- Screw cap for a disposable culture flask. Fully tight, it must hold liquid yet let the cells breathe through a filter disc.
- Datum: the neck's rim and axis; depths run down from the rim, in mm.
- Neck, rigid polystyrene: 17.5 outside; round thread 20 x 3, one start, right hand, full from 1.2 to 7.2 deep. Bore 15.2 at 4 deep, with 0.5° of draft, opening to 15.8 at the rim.
- Filter disc, bought: 11 across, 0.15 thick, polyethylene backing; no glue may touch the medium.
- Room: the flask's body begins 14.7 below the rim; caps of stacked flasks lie 25.2 apart, axis to axis.
- Closing takes 0.5 N m at most; a strong hand may reach 1.4 N m. Off in under three turns, with wet gloves.
- Fingers and bench must not touch the filter.
- 4 to 60 °C, gamma sterilised, 2,000,000 a year.

The disc's backing chooses the material: HDPE welds to it, and is soft enough to seal on rigid polystyrene without a liner. The cap is injection moulded.

Sealing is by a plug lip 0.7 mm thick, with a 15.5 mm bead that the bore squeezes by 0.15 mm a side. Its tip is 14.8 mm across, so it finds the mouth and centres the cap. The neck's rim then stops on the deck, which is 1.4 mm thick. I expect about 0.45 N m to close, which needs testing.

Six openings pierce the deck. Below them a 0.3 mm deep chamber, 8 mm across, spreads the gas over the disc and leaves a 1.5 mm land for the heat seal. The disc's edge stays 1.35 mm clear of the lip, which gives the sealing die room.

A 3.1 mm recess keeps the bench off the vent. At 19.5 mm across it lets a fingertip in, but the deck's openings measure only 2 mm radially and the filter lies 1.4 mm below the deck's top, out of the finger's reach. Eighty ribs give grip, and at 23.4 mm the cap clears its neighbours in a stack.

The part in build123d (millimetres):

```python
"""Cap, upright on its open end: z = 0 is the skirt's lower edge, z runs up, and the closed neck's rim lies at DECK_Z = 12.3."""

import math
from build123d import *

def tan(degrees):
    return math.tan(math.radians(degrees))


EDGE_R = 0.3
BLEND_R = 0.35
NECK_L = 19.2
BORE_D, BORE_DRAFT = 15.1, 0.5  # at the middle of the neck
THREAD_D, PITCH, TURNS = 20, 3, 2
THREAD_START, THREAD_RISE = 0.5, 0.7  # the rim is plain, under the thread's root, so the cap starts freely
CAP_D, CAP_H, BAND_H, CAP_DRAFT = 23.4, 16.8, 1.6, 0.75
RIBS, RIB_H, RIB_R, RIB_TIP_R, RIB_END = 80, 0.3, 0.4, 0.3, 0.6
RECESS_D, CAP_EDGE_R = 19.5, 0.6
RECESS_DEPTH, DECK_T, GUIDE_D = 3.1, 1.4, 20.4
LIP_D, LIP_BORE, LIP_TIP = 15.1, 13.7, 0.5  # plug lip, free in the neck at its root
SEAL_DEPTH, SEAL_W, SEAL_SQUEEZE, SEAL_LEAD = 4, 0.8, 0.15, 0.8  # the bead near its tip, which seals in the bore
VENTS, VENT_D, HUB_D, SPOKE_W = 6, 7.5, 3.5, 1
CHAMBER_D, CHAMBER_H = 8, 0.3  # lets the whole membrane breathe
DECK_Z = CAP_H - RECESS_DEPTH - DECK_T  # underside of the cap's deck
LIP_TIP_Z = DECK_Z - SEAL_DEPTH - SEAL_LEAD
THREAD_END = THREAD_START + THREAD_RISE + TURNS * PITCH  # below the rim


def down(z):
    """The level plane at z, facing down."""
    return Plane((0, 0, z), x_dir=(-1, 0, 0), z_dir=(0, 0, -1))


def bore_r(depth):
    """The bore's radius so far below the rim."""
    return BORE_D / 2 + (NECK_L / 2 - depth) * tan(BORE_DRAFT)


def cap_hollow():
    """The space inside the cap under its deck: guide bore, thread, and the gaps round the plug lip."""
    seal, seal_z = bore_r(SEAL_DEPTH) + SEAL_SQUEEZE, DECK_Z - SEAL_DEPTH
    tip_r, thread_z = LIP_BORE / 2 + 0.05, DECK_Z - THREAD_END
    with BuildPart() as hollow:
        with BuildSketch(Plane.XZ) as section:
            Polygon((0, 0), (GUIDE_D / 2 + 0.3, 0), (GUIDE_D / 2, 0.5), (GUIDE_D / 2 - 0.05, thread_z - 0.3),
                    (THREAD_D / 2, thread_z), (THREAD_D / 2, DECK_Z),
                    (seal + 0.05, DECK_Z), (LIP_D / 2, DECK_Z - SEAL_LEAD), (LIP_D / 2, seal_z + SEAL_W + SEAL_LEAD),
                    (seal + SEAL_W * tan(BORE_DRAFT), seal_z + SEAL_W), (seal, seal_z),
                    (tip_r + LIP_TIP, LIP_TIP_Z), (tip_r, LIP_TIP_Z), (LIP_BORE / 2, DECK_Z),
                    (CHAMBER_D / 2, DECK_Z), (CHAMBER_D / 2, DECK_Z + CHAMBER_H), (0, DECK_Z + CHAMBER_H), align=None)
            corners = section.vertices().group_by(Axis.Y)[-2].sort_by(Axis.X)
            fillet([corners[1], corners[-1]], BLEND_R)
        revolve(axis=Axis.Z)
    return hollow.part


root = CAP_D / 2 - RIB_H - 0.05
with BuildPart() as cap:
    # Plain band and skirt
    with BuildSketch():
        Circle(CAP_D / 2)
    extrude(amount=BAND_H, taper=CAP_DRAFT)
    with BuildSketch(Plane.XY.offset(BAND_H)):
        Circle(root)
    extrude(amount=CAP_H - BAND_H, taper=CAP_DRAFT)
    # Recess over the vent
    with BuildSketch(down(CAP_H)):
        Circle(RECESS_D / 2)
    extrude(amount=RECESS_DEPTH, taper=3, mode=Mode.SUBTRACT)
    fillet(cap.faces().filter_by(Plane.XY).sort_by(Axis.Z)[-2].edges(), CAP_EDGE_R)
    fillet(cap.edges().group_by(Axis.Z)[-1].sort_by(SortBy.RADIUS)[-1], CAP_EDGE_R)
    fillet(cap.edges().group_by(Axis.Z)[-1].sort_by(SortBy.RADIUS)[0], EDGE_R)
    # Grip ribs, which run out below the top edge
    with BuildPart(mode=Mode.PRIVATE) as rib:
        length = CAP_H - RIB_END - BAND_H / 2
        Cone(RIB_R, RIB_TIP_R, length, align=(Align.CENTER, Align.CENTER, Align.MIN))
        fillet(rib.edges().sort_by(Axis.Z)[-1], 0.8 * RIB_TIP_R)
    with PolarLocations(root + RIB_H - RIB_R, RIBS):
        with Locations(Location((0, 0, BAND_H / 2), (0, -CAP_DRAFT, 0))):
            add(rib.part)
    add(cap_hollow(), mode=Mode.SUBTRACT)
    # Vent openings between spokes
    with BuildSketch(Plane.XY.offset(DECK_Z)):
        Circle(VENT_D / 2)
        Circle(HUB_D / 2, mode=Mode.SUBTRACT)
        with PolarLocations(VENT_D / 4, VENTS):
            Rectangle(VENT_D / 2 + 1, SPOKE_W, mode=Mode.SUBTRACT)
    extrude(amount=DECK_T, mode=Mode.SUBTRACT)

result = cap.part
```
